This piece sits on a drone's folding arm, a 25 mm tube, and has two jobs. Drawn back, a sliding lock sleeve, 33 mm across at its end with a 25.4 mm bore, must stop against it. Folded, a motor pod on the neighbouring arm comes to rest beside it and has to be caught, yet come free by hand at 10 to 20 N.

The piece is set turned 2.6 degrees on the tube: upward on the pod's side where the pod's near edge leans up, downward where it leans down. The sizes that follow are square to the piece as turned. From the tube's axis, the pod's side face stops 21 mm out. Under the pod are two teeth, 4.2 mm apart, one for each lean. The one to be caught has its tip 22.3 mm below the axis, its far flank 34 mm out. Pods lean one way or the other, so the pod's upper edge lies either 10.4 mm above the axis and 20 mm out, or 12.6 mm above and 22 mm out. One piece must suit both. It must be adjustable along and round the tube. Outdoors, wet; 32,000 a year.

A clamp band gives the adjustment, and a springy hook the catch. Both come out of one mould in PA6-GF30, parted at mid-width, with one slide for the screw hole.

The band is 11 mm wide with a 3 mm wall, so its 31 mm face overlaps the sleeve's end. A 2 mm slit and an M3 screw through two lugs close it on the tube.

From one lug an arm reaches under the pod. It is 6 mm wide and tapers from 2.8 to 2.4 mm, and its barb rises to 20.7 mm below the axis, about 1.6 mm behind the tooth. Bending it that far over the 30.4 mm from root to crest strains the root by 1.5 x 2.8 x 1.6 / 30.4² = 0.7 per cent. At 6,000 N/mm² for the damp material and a mean thickness of 2.6 mm, the bending takes 6,000 x 6 x 2.6³ x 1.6 / (4 x 30.4³) = 9.0 N. The barb's back stands at 50 degrees to the pull, which with a friction of 0.2 makes it 1.8 times as much. So I estimate 16 N to pull free, still to be tested. An arm as wide as the band, 11 mm, would take 30 N, 10 N too much.

Above, a finger has steps at 10.7 and 12.9 mm, one for each lean, and keeps the pod from lifting. A pad ending 20.75 mm out backs the pod's face.

The model, in CadQuery:

```python
"""Stop collar. z along the branch, x down. The neighbouring pod goes in under the finger, and the arm's barb snaps 1.6 deep behind one of its teeth: about 16 N to pull out."""

import math
import cadquery as cq

BRANCH_D = 25
FORK_R, SPLAY = 372, 41.5
PIN_ALONG = 27
PIN_ASIDE = 16.5
FOLD_INNER, FOLD_OUTER = 100.5, 86.5
COLLAR_W, LUG_OUT, LUG_HALF, SLIT = 11, 7, 5, 2
POD_FLAT = 39.5


def sin(a):
    return math.sin(math.radians(a))


def cos(a):
    return math.cos(math.radians(a))


def tan(a):
    return math.tan(math.radians(a))


PIN_SPAN = 2 * (FORK_R * cos(45) + PIN_ALONG * sin(45 - SPLAY) - PIN_ASIDE * cos(45 - SPLAY))
TUBE_GAP = PIN_SPAN * sin((FOLD_INNER - FOLD_OUTER) / 2)


def outline(corners, z, inset=0.0):
    """A wire at height z round anticlockwise corners (x, y, radius), moved inward by inset."""
    spots, arcs = [cq.Vector(c[0], c[1], z) for c in corners], []
    for k, corner in enumerate(corners):
        a = (spots[k] - spots[k - 1]).normalized()
        b = (spots[(k + 1) % len(spots)] - spots[k]).normalized()
        turn = math.atan2(a.cross(b).z, a.dot(b))
        inward = cq.Vector(-a.y - b.y, a.x + b.x, 0).normalized()
        tip = spots[k] + inward * (inset / math.cos(turn / 2))
        if len(corner) < 3 or not corner[2]:
            arcs.append([tip])
            continue
        hand = math.copysign(1, turn)
        r = max(corner[2] - hand * inset, 0.2)
        reach = r * abs(math.tan(turn / 2))
        arcs.append([tip - a * reach, tip + inward * (hand * r * (1 / math.cos(turn / 2) - 1)), tip + b * reach])
    edges = []
    for before, arc in zip(arcs[-1:] + arcs, arcs):
        if (arc[0] - before[-1]).Length > 1e-6:
            edges.append(cq.Edge.makeLine(before[-1], arc[0]))
        if len(arc) == 3:
            edges.append(cq.Edge.makeThreePointArc(*arc))
    return cq.Wire.assembleEdges(edges)


def oblong(x0, x1, y0, y1, r=0):
    return [(x0, y0, r), (x1, y0, r), (x1, y1, r), (x0, y1, r)]


def slab(corners, half, draft=0.6):
    """A prism from -half to half that narrows by draft both ways from the parting height z = 0."""
    return cq.Solid.makeLoft([outline(corners, z, abs(z) * tan(draft)) for z in (-half, 0, half)], True)


def turned(profile):
    """A solid of revolution about z from corners (radius, height)."""
    return cq.Workplane("XZ").polyline(profile).close().revolve(360, (0, 0, 0), (0, 1, 0))


def split_ring(d, w, wall=3):
    """A clamp band round a tube of diameter d along z, with two lugs toward +x, before it is bored and slit."""
    r = d / 2 + wall
    band = turned([(0, -w / 2), (r - w / 2 * tan(1), -w / 2), (r, 0), (r - w / 2 * tan(1), w / 2), (0, w / 2)])
    return band.union(slab(oblong(d / 2, d / 2 + LUG_OUT + 4.5, -LUG_HALF, LUG_HALF, 1), 4.5))


arm = [(20, 1.2), (29.4, 1.2, 3), (26.2, 33, 6), (25.6, 41, 0.5), (24.4, 41, 0.5), (20.7, 35.6, 0.3), (20.7, 35.1, 0.3), (23.9, 32.4, 1), (26.2, 4.9, 2), (20, 4.9)]
finger = [(-15, 2), (-10.7, 2), (-10.7, 21.3, 0.5), (-12.9, 21.3), (-12.9, 24.4), (-13.8, 26, 0.4), (-15, 26, 0.4)]  # a step for each cant

# The bore, slit and screw hole of the clamp band
r, h = BRANCH_D / 2, COLLAR_W / 2
grow = h * tan(0.55)
bore = turned([(0, -h), (r + grow, -h), (r, 0), (r + grow, h), (0, h)])

top = h + 1
narrow, wide = SLIT / 2, SLIT / 2 + top * tan(0.6)
slit = (
    cq.Workplane("YZ")
    .polyline([(-wide, -top), (wide, -top), (narrow, 0), (wide, top), (-wide, top), (-narrow, 0)])
    .close()
    .extrude(r + 14)
)
screw = cq.Workplane("ZX", origin=(r + LUG_OUT, -8, 0)).circle(3.4 / 2).extrude(16)

result = (
    split_ring(BRANCH_D, COLLAR_W)
    .union(slab(arm, 3))  # narrower than the band, so that the pod comes free by hand
    .union(slab(finger, 2.7))
    .union(slab(oblong(-2, 2, 14, TUBE_GAP - POD_FLAT - 0.25, 1), 4))
    .cut(bore)
    .cut(slit)
    .cut(screw)
)
```
